In the large joints of a robot's arm, a thin crossed-roller bearing sits on a spigot, and this piece clamps its inner race there. The race is 50 mm in bore and 55.4 mm outside; beyond its face, which is the datum, the spigot carries an M49 × 0.5 thread from 0.75 to 3.5 mm. A gear's thin cup hangs 4.7 mm above the datum, and the housing that turns round the spigot has a 57.6 mm bore. The joint tilts the bearing with up to 41 N m, the clamp must not work loose, and it is tightened from above before the gear goes in; 60 are needed a year.

Only 4.7 mm of height are free, so the clamp has to be a flat ring on the spigot's own fine thread. I make it 3.5 mm high, flush with the spigot's end, which leaves 1.2 mm to the gear's cup.

The outside is 53.4 mm. That presses on 1.5 mm of the inner race all round, stays 1 mm inside its edge, and clears the turning housing by 2.1 mm.

The load is small for such a wide thread, but the ring must be well tightened. To keep the race seated all round under 41 N m, the clamp needs 4 × 41 N m / 51.5 mm, about 3.2 kN. I ask for 4 kN, which shears the spigot's threads at only some 20 MPa; with friction of 0.15 it takes about 33 N m on the spanner. The pitch of 0.5 mm gives about five turns in the short height. Friction alone would have to hold the plain ring, and the clamp must not work loose, so I put it on with medium thread lock on clean threads, used sparingly to keep it out of the bearing. The grade is one that cures on stainless steel and anodised aluminium, where common ones set slowly.

There is no room for a hexagon, so the top face has four notches, 3 mm wide and 1.2 mm deep, for a tube spanner. The ring is turned from stainless 303, which cuts a clean fine thread and will not gall on an aluminium spigot as a nut of the same alloy might.

The part in CadQuery (millimetres):

```python
"""Large ring nut. The face of the bearing's inner race, the datum, lies at z = 7.5; the notches are on top. Goes on with medium thread lock."""

import cadquery as cq

d = 74.5
roller = (50, 61)
ROLLER_Z = 2.5
ROLLER_W = 5
ROLLER_LAND = 1.7
SPIGOT_TOP = 11
NUT_NOTCH = (3, 1.2)

# The ring nut's thread; the bearing slides over it.
bore = roller[0] - 1

r, z0, mouth = roller[0] / 2 + ROLLER_LAND, ROLLER_Z + ROLLER_W, 0.2

width, depth = NUT_NOTCH
notches = (
    cq.Workplane("XY", origin=(0, 0, SPIGOT_TOP))
    .box(d, width, 2 * depth)
    .box(width, d, 2 * depth)
)

result = (
    cq.Workplane("XY", origin=(0, 0, z0))
    .circle(r)
    .circle(bore / 2)
    .extrude(SPIGOT_TOP - z0)
    .edges("%CIRCLE")
    .chamfer(mouth)
    .cut(notches)
)
```
